This plate joins motor, pinion bearings and pivot of the belt drive that moves a plasma gantry's carriage. It swings, so that a spring can hold the pinion in its rack.

Seen from the pulleys' side, from the pinion's axis, x right and y up:
- Bearing housing at 0, 0: spigot 34, flange 56, three M4 on a 46 circle.
- Pivot hub at 71, 35.4: spigot 20, flange 38, three M4 on a 30 circle.
- NEMA 23 motor at 64.7, −18.6, to move 2.5 mm either way along the line to the pinion. A key reaches its M5 screws only from the motor's side.
- Spring post, 12 × 30 upright, at 37, −65.6: two M4, 19 apart.

All four sit on the face away from the pulleys. Room: x −50 to 102, y −82 to 57. At stall the pinion, centred 59 mm off that face, takes 670 N along the rack and 245 N away from it. Enclosed, some dust. 500 a year.

Pinion and pivot axes must stay parallel under 713 N, the two tooth forces together, applied 64 mm from the plate's middle: about 46 N m. I use 10 mm 6061 plate. Across the bearing bore at least 28 mm of width is left, so the stress there stays under 100 MPa.

The outline is laser-cut as a string drawn round the seats, which keeps it inside the room given. The 34 and 20 mm seats are then bored in one set-up, so they are parallel. The flanges' and the post's M4 threads go right through.

The motor's pilot and its four screws sit in slots that run along the belt, 2.5 mm each way. Because a key reaches the screws only from the motor's side, the pulley side has slots 8.2 wide and 5.2 deep over them. They keep M5 nuts, 8 mm across flats, from turning, so the belt can be tensioned with one key. These slots are 18.2 long, because in slots of 14.2 a nut's corners would jam in the round ends after about 1.6 mm, 0.9 short of the travel. This still leaves 1.9 mm of metal at the plate's edge.

The part in build123d (millimetres):

```python
"""X swing plate. The pulleys are on its -z side, and the brief's x runs along -x here, as the plate is mirrored at the end."""

import math
from collections import namedtuple
from build123d import *

BEAM_Z0 = 110
BEAM_Z1 = 282
BEAM_T = 3
BEAM_MID = (BEAM_Z0 + BEAM_Z1) / 2
BELT_PITCH = 5
SMALL_TEETH = 20
LARGE_TEETH = 60
SMALL_R, LARGE_R = (n * BELT_PITCH / math.tau for n in (SMALL_TEETH, LARGE_TEETH))
SWING_T = 10
SPIGOT_D = 34
CARTRIDGE_FLANGE = 56
CARTRIDGE_PCD = 46
HUB_SPIGOT = 20
HUB_FLANGE = 38
HUB_PCD = 30
POST_T = 12
POST_GAP = 12
POST_SCREW = 9.5
GUIDE_LIFT = 0.8
SLOT_TRAVEL, NUT_SLOT_W, HEAD_SLOT_W, SLOT_DEPTH = 2.5, 8.2, 9.5, 5.2
NEMA_HOLES = 47.14
NEMA_PILOT = 38.1
NEMA_SCREWS = [(a * NEMA_HOLES / 2, b * NEMA_HOLES / 2) for a in (-1, 1) for b in (-1, 1)]
Y_PINION_AT = (25, 55)
TRACK_Y = 31
POCKET_T = 2
POCKET_GAP = 3
POCKET_HALF = BEAM_Z1 - BEAM_T - BEAM_MID
CLEAR = {3: 3.4, 4: 4.5, 5: 5.5, 6: 6.6, 8: 9}
LEAD_IN = 0.5
UP = (0, 0, 1)
DOWN = (0, 0, -1)
RIGHT = (1, 0, 0)
BACK = (0, 1, 0)
UNDER = (Align.CENTER, Align.CENTER, Align.MAX)
SIDES = (-1, 1)


def polar(radius, angle, centre=(0, 0)):
    return (centre[0] + radius * math.cos(math.radians(angle)), centre[1] + radius * math.sin(math.radians(angle)))


def three(circle_d, centre=(0, 0), start=90):
    return [polar(circle_d / 2, start + 120 * i, centre) for i in range(3)]


def belt_centres(length):
    """Distance between the pulleys for a belt of this pitch length."""
    centres = length / 4
    for _ in range(30):
        lean = math.asin((LARGE_R - SMALL_R) / centres)
        centres = (length - math.pi * (LARGE_R + SMALL_R) - 2 * lean * (LARGE_R - SMALL_R)) / (2 * math.cos(lean))
    return centres


class Layout(namedtuple("Layout", "belt heading pivot post bolt push rack slot")):
    """A swing plate from its pinion: belt length, the way to the motor, the pivot, the spring's post, its height and the way it pushes,
    the rack's side (1: above), and the width of the slots on the pulleys' side."""

    @property
    def motor(self):
        return polar(belt_centres(self.belt), self.heading)

    @property
    def anchor(self):
        return self.post + self.push * (POST_T + POST_GAP)

    @property
    def lift(self):
        return self.rack * math.degrees(GUIDE_LIFT / abs(self.bolt - self.pivot[1]))


X_LAYOUT = Layout(350, -16, (71, 35.4), 37, -65.6, -1, 1, NUT_SLOT_W)
Y_LAYOUT = Layout(500, 72, (75, -10), 42, 46, -1, -1, HEAD_SLOT_W)


def facing(point, out):
    """A place at the point whose z axis looks along out."""
    return Location(Plane(origin=point, z_dir=out, x_dir=BACK if abs(out[0]) > 0.9 else RIGHT if abs(out[0]) < 1e-9 else UP))


def drilled(points, out, d, depth):
    """Holes that go in from the points, on a face that looks along out."""
    with Locations(*[facing(p, out) for p in points]):
        Cylinder(d / 2, depth, align=UNDER, mode=Mode.SUBTRACT)


def countersunk(points, out, d, across, depth):
    drilled(points, out, d, depth)
    with Locations(*[facing(p, out) for p in points]):
        Cone(d / 2, across / 2, (across - d) / 2, align=UNDER, mode=Mode.SUBTRACT)


def seat(points, out, d, depth):
    """Reamed or bored holes with a lead-in."""
    countersunk(points, out, d, d + 2 * LEAD_IN, depth)


def rounded(plane, corners):
    """An outline on the plane from its corners (x, y, radius)."""
    with BuildSketch() as outline:
        Polygon(*[c[:2] for c in corners], align=None)
        for x, y, radius in corners:
            if radius:
                fillet(outline.vertices().sort_by_distance((x, y, 0))[0], radius)
    return plane * outline.sketch


def hull(circles):
    """The outline that a string makes round the circles (x, y, radius), which are given anticlockwise."""
    pairs = list(zip(circles, circles[1:] + circles[:1]))
    normals = [math.degrees(math.atan2(b[1] - a[1], b[0] - a[0]) - math.acos((a[2] - b[2]) / math.dist(a[:2], b[:2]))) for a, b in pairs]
    with BuildSketch() as outline:
        with BuildLine():
            for (a, b), before, normal in zip(pairs, normals[-1:] + normals, normals):
                CenterArc(a[:2], a[2], before, (normal - before) % 360)
                Line(polar(a[2], normal, a[:2]), polar(b[2], normal, b[:2]))
        make_face()
    return outline.sketch


def make_swing_plate(layout):
    """The pinion's axis is z, and z = 0 is the motor's face."""
    (a, v), t = layout.motor, SWING_T
    pinion, pivot, corner = (0, 0, CARTRIDGE_FLANGE / 2 + 3), (*layout.pivot, HUB_FLANGE / 2 + 1), NEMA_HOLES / 2
    ears = {(i, j): (a + i * corner, v + j * corner, 11) for i in SIDES for j in SIDES}
    foot = (layout.post, layout.bolt - 5, 10)
    circles = [pinion, foot, ears[1, -1], ears[1, 1], pivot] if layout is X_LAYOUT else [pinion, pivot, ears[1, 1], ears[-1, 1]]
    screws = [(a + x, v + y) for x, y in NEMA_SCREWS]
    with BuildPart() as plate:
        extrude(hull(circles), amount=t, dir=DOWN)
        if layout is Y_LAYOUT:  # for another drive's plate; this one skips it
            edge, under = TRACK_Y + POCKET_GAP - Y_PINION_AT[0], BEAM_MID - POCKET_HALF - POCKET_T - POCKET_GAP - Y_PINION_AT[1]
            extrude(rounded(Plane.XY, [(edge, under, 6), (edge, 2 * v, 0), (-v, 2 * v, 0), (-v, under, 0)]), amount=t, dir=DOWN, mode=Mode.SUBTRACT)
        with BuildSketch():  # the motor slides in these to set the belt
            with Locations((a, v)):
                SlotCenterToCenter(2 * SLOT_TRAVEL, NEMA_PILOT + 0.3, rotation=layout.heading)
            with Locations(*screws):
                SlotCenterToCenter(2 * SLOT_TRAVEL, CLEAR[5], rotation=layout.heading)
        extrude(amount=-t, mode=Mode.SUBTRACT)
        with BuildSketch(Plane.XY.offset(-t)):  # these keep the motor's nuts from turning, and their round ends clear the nuts' corners over the whole travel
            with Locations(*screws):
                SlotCenterToCenter(2 * SLOT_TRAVEL + 5, layout.slot, rotation=layout.heading)
        extrude(amount=SLOT_DEPTH, mode=Mode.SUBTRACT)
        seat([(0, 0, 0)], UP, SPIGOT_D, t)
        seat([(*layout.pivot, 0)], UP, HUB_SPIGOT, t)
        drilled([(*p, 0) for p in (*three(CARTRIDGE_PCD), *three(HUB_PCD, layout.pivot))], UP, 4, t)
        drilled([(layout.post, layout.bolt + s * POST_SCREW, 0) for s in SIDES], UP, 4, t)
    return plate.part


with BuildPart() as plate:
    add(mirror(make_swing_plate(X_LAYOUT), Plane.YZ, mode=Mode.PRIVATE))

result = plate.part
```
